Two rudder pedals in a flight simulator push the ends of a rocker that turns on a servo unit. A part is needed that keeps their push off the servo unit and ends the travel of each pedal. Origin: the rocker's upright axis, at the height of the side plates' holes; y points to the pedals.

- Rocker bearing 70 x 90 x 10, from z = -2 to 8. Its outer ring must slide to find its height.
- Rocker underside at z = 17.
- Side plates: inner faces at x = ±57.6, rear edges at y = 92. Each has M8 clearance holes at y = 36 and 70, and 6 mm dowel holes at y = 18 and 84.
- Pedal levers at x = ±85 reach y = 124 at full travel, at z = 0. Bought buffers, 20 x 8 on M8 studs, meet them.
- Front panel at y = -68.
- Loads: 3.4 kN on the bearing along y; 5.1 kN on one buffer.
- 20 a year.

The bearing and both buffers lie in one level layer, so a single plate can carry them: 6061, 20 thick, its outline and bore milled in one set-up.

Its body fills the 115.2 between the side plates. The bearing's bore runs straight through at 90.02, without a shoulder, so the outer ring can slide. Screws and dowels enter the side edges. Dowel holes are only 9 deep, because at y = 18 just 16 mm of metal stands beside the bore.

Behind the side plates two ears reach out to the pedals. A buffer 8 thick that must meet the lever at y = 124 puts their rear face at 116. Each ear is 18 deep and starts at y = 98, clear of the side plate. With 5.1 kN acting 27.4 from its root, the stress is 5,100 x 27.4 / 1,080 mm³ = 129 MPa, about half the alloy's yield. A 5.5 radius eases the root.

The model, in OpenSCAD:

```openscad
/*
Pedal bridge. Between the two side plates: its bearing takes the push of both feet off the servo unit, and each ear stops a pedal.
Here z = 0 is the underside, 10 below the height of the side plates' holes.
*/

$fn = 192;

TIGHT = 0.03;
LEAD_IN = 0.5;
PEDAL_THROW = 13;
LINK_L = 160;
STAND_T = 16;
PEDAL_X = 85;
ARM_W = 25;
ARM_WALL = 2;
PEDAL_T = ARM_W - 2 * ARM_WALL - 0.2;
PEDAL_PAD_1 = 115;
PEDAL_STOP_T = 8;
ROCKER_BEARING_D = 90;
BRIDGE_BORE = 90.02;
BRIDGE_T = 20;
BRIDGE_EAR = 18;
BRIDGE_SCREWS = [-90, -124];
BRIDGE_DOWELS = [-76, -142];
PITCH = 1.25;  // M8
eps = 0.01;

BRIDGE_HALF = PEDAL_X - PEDAL_T / 2 - 1 - STAND_T;
BRIDGE_REAR = LINK_L - PEDAL_T / 2 * cos(PEDAL_THROW) - PEDAL_PAD_1 * sin(PEDAL_THROW) - PEDAL_STOP_T;  // from the rocker's axis

// The holes run from their mouth at z = 0 towards +z.
module drilled(d, depth, through = false) {
    translate([0, 0, -eps])
        cylinder(h = depth + (through ? 2 : 1) * eps, d = d);
}

// thread: how deep it is tapped, d being the thread's size
module tapped(d, thread, through = false) {
    drilled(d, thread, through);
    if (!through)
        drilled(d - PITCH, thread + 3 * PITCH);
}

// sink: the mouth's chamfer, across
module reamed(d, depth, through = false) {
    sink = d + 2 * LEAD_IN;
    drilled(d, depth, through);
    translate([0, 0, -eps])
        cylinder(h = sink / 2 - d / 4 + eps, r1 = sink / 2 + eps, r2 = d / 4);
}

module bridge_outline() {
    // inner corners between the body and the ears
    offset(r = -5.5) offset(delta = 5.5) {
        hull() {
            for (s = [1, -1])
                translate([s * (BRIDGE_HALF - 30), -ROCKER_BEARING_D / 2 - 8 + 30])
                    circle(r = 30);
            translate([-BRIDGE_HALF, 0])
                square([2 * BRIDGE_HALF, BRIDGE_REAR - BRIDGE_EAR / 2]);
        }
        translate([-PEDAL_X - 12, BRIDGE_REAR - BRIDGE_EAR])
            offset(r = 2) offset(delta = -2)
                square([2 * (PEDAL_X + 12), BRIDGE_EAR]);
    }
}

module pedal_stops() {
    for (s = [1, -1])
        translate([s * PEDAL_X, BRIDGE_REAR, BRIDGE_T / 2])
            rotate([90, 0, 0])
                tapped(8, BRIDGE_EAR, through = true);
}

module bridge_seat() {
    translate([0, 0, BRIDGE_T])
        rotate([180, 0, 0])
            reamed(BRIDGE_BORE, BRIDGE_T, through = true);
}

module bridge_side(s, along) {
    for (y = along)
        translate([s * BRIDGE_HALF, LINK_L + y, BRIDGE_T / 2])
            rotate([0, -s * 90, 0])
                children();
}

difference() {
    linear_extrude(BRIDGE_T)
        bridge_outline();
    pedal_stops();
    for (s = [1, -1]) {
        bridge_side(s, BRIDGE_SCREWS) tapped(8, 16);
        bridge_side(s, BRIDGE_DOWELS) reamed(6 - TIGHT, 9);
    }
    bridge_seat();
}
```
